There's a gap to close round a greasing point on the side of a carriage. An aluminium guard, 4.5 thick at that point, has a 12.5 hole there, and a 10 mm round spigot comes through its middle, ending 1.5 beyond the guard's outer face. A grease nipple with an 8 mm hexagon sits on the spigot's end and must stay free for the gun.

Two M4 threads go through the guard, level with the spigot and 12 to each side of its centre. The guard's position can differ a little from the spigot's, so the part mustn't touch the spigot. It only keeps dirt out, in a dry workshop. Quantity is 200 a year.

A thin plate is enough, since it only covers a gap. It is laser cut from 1.5 mm 6061-T6, which brings its face level with the spigot's end and leaves the nipple standing free.

The hole is 11.5, so there is 0.75 all round the spigot for any offset of the guard. The gap that remains is narrower than the 1.25 in the guard behind.

The outline is an oval made of three circles and their tangents: 19 across the middle, which overlaps the guard's hole by 3.25, and 9 at each ear, enough for the 7.6 head of an M4 button screw. The screw holes are 4.5. Tumbling rounds the cut edges before anodising.

The model, in build123d:

```python
"""Port flange."""

import math
from build123d import *

CLEARANCE = {4: 4.5, 5: 5.5, 6: 6.6, 8: 9}
PORT_D, PORT_T, PORT_SCREW_X, PORT_EAR_D = 19, 1.5, 12, 9  # the oval flange that closes the guard's hole round the spigot
PORT_HOLE = 11.5


def port_outline():
    """An oval flange: three circles joined by their tangents."""
    lean = math.asin((PORT_D - PORT_EAR_D) / 2 / PORT_SCREW_X)
    x, y = math.sin(lean), math.cos(lean)
    quarter = [(PORT_SCREW_X + PORT_EAR_D / 2 * x, PORT_EAR_D / 2 * y), (PORT_D / 2 * x, PORT_D / 2 * y)]
    half = quarter + [(-u, v) for u, v in quarter[::-1]]
    with BuildSketch(mode=Mode.PRIVATE) as outline:
        Polygon(*half, *[(-u, -v) for u, v in half], align=None)
        Circle(PORT_D / 2)
        with GridLocations(2 * PORT_SCREW_X, 1, 2, 1):
            Circle(PORT_EAR_D / 2)
    return outline.sketch


with BuildPart() as flange:
    extrude(port_outline(), amount=PORT_T)
    Hole(PORT_HOLE / 2)
    with GridLocations(2 * PORT_SCREW_X, 1, 2, 1):
        Hole(CLEARANCE[4] / 2)

result = flange.part
```
